Disinfectant mist leaves a chamber through this short riser and enters a nozzle that users aim and pull off by hand. Heights are from the step it stands on, in a socket of 40.3 mm bore and 17 mm depth; the step's own bore is 32 mm.

A cover plate lies between 24 and 27.5 mm up, with a 42 mm hole that the riser passes. The nozzle rests on that plate, and its socket, also about 40.3 mm, goes up to 57 mm. Both joints must hold mist at about 100 Pa, and the upper one must turn smoothly and hold its aim by friction. When somebody pulls the nozzle off, the riser has to stay in the machine. The number needed is 2,000 a year.

I turn the riser from thick PVC tube, which resists the disinfectant. Turning cuts clean O-ring grooves with no parting line across the seal, and 2,000 a year doesn't call for a mould.

The body is 39.8 mm outside, so it slips into both sockets, and its 32 mm bore continues the step's. It is 51 mm long and ends 6 mm short of the nozzle's inner shoulder, so the nozzle always comes to rest on the plate.

One groove for a 37 × 2 mm O-ring lies 8 mm up, another at 41 mm. Each ring is squeezed by about 0.36 mm, enough to seal and to give the nozzle its friction. The grooves leave 2.5 mm of wall.

Between them stands a 46 mm collar. It can't pass the plate's 42 mm hole, and it stops 2 mm below it, so a pulled nozzle lifts the riser only that far before it slides off.

The part in OpenSCAD (millimetres):

```openscad
// Mist pipe. Its heights here are above the machine's floor: the step it stands on is at z = 711.

$fn = 96;

GUIDE_Z = 735;
HOOD_TOP = 711;
SOCKET_TOP = 728;
PIPE_D = 39.8;
PIPE_BORE = 32;
PIPE_COLLAR_D = 46;
PIPE_TOP = 762;
O_RING = [37, 2];
O_RING_Z = [719, 752];
O_RING_GROOVE = 2.5;
PIPE_COLLAR_Z = [SOCKET_TOP + 0.5, GUIDE_Z - 2];

r = PIPE_D / 2;
root = O_RING[0] / 2;
collar = PIPE_COLLAR_Z;

function groove(z) = [
    for (p = [[r, -1], [root, -1], [root, 1], [r, 1]])
        [p[0], z + p[1] * O_RING_GROOVE / 2]
];

// An outline of (radius, z) revolved about z.
rotate_extrude()
    polygon(concat(
        [[PIPE_BORE / 2, HOOD_TOP], [r - 0.6, HOOD_TOP], [r, HOOD_TOP + 1.5]],
        groove(O_RING_Z[0]),
        [[r, collar[0]], [PIPE_COLLAR_D / 2, collar[0]],
         [PIPE_COLLAR_D / 2, collar[1]], [r, collar[1]]],
        groove(O_RING_Z[1]),
        [[r, PIPE_TOP - 1.5], [r - 0.6, PIPE_TOP], [PIPE_BORE / 2, PIPE_TOP]]
    ));
```
